A drone's leg mechanism sits between two 3 mm aluminium plates, 54 mm over their outer faces. Two 25 mm rails run through both plates with half a millimetre of air all round, so the plates themselves can't steady the mechanism on the rails. That is this part's job: one outside each plate on each rail, four a year.

Datum: the rail's axis and the plate's outer face. M4 bolts pass through both plates 15 mm to either side of the axis and 16 mm above it. Between the plates they pass through a printed block, one on each rail, which keeps the plates apart and clamps the rail, so the mechanism can't slide along it in use. Use the M4 × 70 bolts that the rest of the frame has.

When a skid drags in a hard landing, it tips the mechanism about a level axis across the rails, with 92 N m per rail. The part must slide along the rail during assembly. Dry outdoor use; there is ample room outside the plates.

A long bore steadies the mechanism better than a short one. At 26 mm long, the two collars on a rail have their middles 80 mm apart. The 92 N m becomes 1.15 kN on each, about 1.7 MPa over the bore's projected area if spread evenly. PETG bears that, so a print will do, and four pieces don't justify anything else. The bore is 25.4 mm with a lead-in at the outer end, to slide on.

Bolt heads on the outer ends would need bolts well over 100 mm long. Hexagonal pockets 22 mm deep bring heads and nuts to within 4 mm of the plate. The grip is then 54 + 2 × 4 = 62 mm, which suits M4 × 70, and the pocket keeps the nut from turning. The body is 50 mm wide, which leaves over 5 mm of wall beside each pocket. It prints lying on the face that meets the plate.

CAD program (CadQuery, mm):

```python
"""Retract collar."""

import math

import cadquery as cq

TUBE_D = 25
PASS_PLAY = 0.4
LEAD_IN = 0.5
M4_CLEAR = 4.5
M4_TRAP_AF = 7.4  # takes an ISO 10511 M4 nut or an ISO 4762 M4 head
UPPER_Z = -25
PLATE_Z = 8
COLLAR_HALF = 25
COLLAR_LOW = -30
COLLAR_BOLT_X, COLLAR_BOLT_Z = 15, 16
LONG_COLLAR_L = 26
LONG_COLLAR_FLOOR = 4

length = LONG_COLLAR_L
trap = LONG_COLLAR_L - LONG_COLLAR_FLOOR
top = PLATE_Z - UPPER_Z
bolts = [(-COLLAR_BOLT_X, COLLAR_BOLT_Z), (COLLAR_BOLT_X, COLLAR_BOLT_Z)]

# the mouth of the bore and of the nut traps, looking along -y
mouth = cq.Workplane("XZ", origin=(0, length, 0))

piece = (
    mouth.moveTo(0, (top + COLLAR_LOW) / 2)
    .rect(2 * COLLAR_HALF, top - COLLAR_LOW)
    .extrude(length)
    .edges("|Y")
    .fillet(4)
)

# tube bore with a lead-in at its mouth
piece = (
    piece.copyWorkplane(mouth)
    .circle((TUBE_D + PASS_PLAY) / 2)
    .cutBlind(length)
    .faces(">Y")
    .edges(cq.selectors.RadiusNthSelector(-1))
    .chamfer(LEAD_IN)
)

# bolt holes, and hexagon pockets for M4 nuts, their corners along x
piece = (
    piece.copyWorkplane(mouth)
    .pushPoints(bolts)
    .circle(M4_CLEAR / 2)
    .cutBlind(length)
    .copyWorkplane(mouth)
    .pushPoints(bolts)
    .polygon(6, M4_TRAP_AF / math.cos(math.pi / 6))
    .cutBlind(trap)
)

result = piece
```
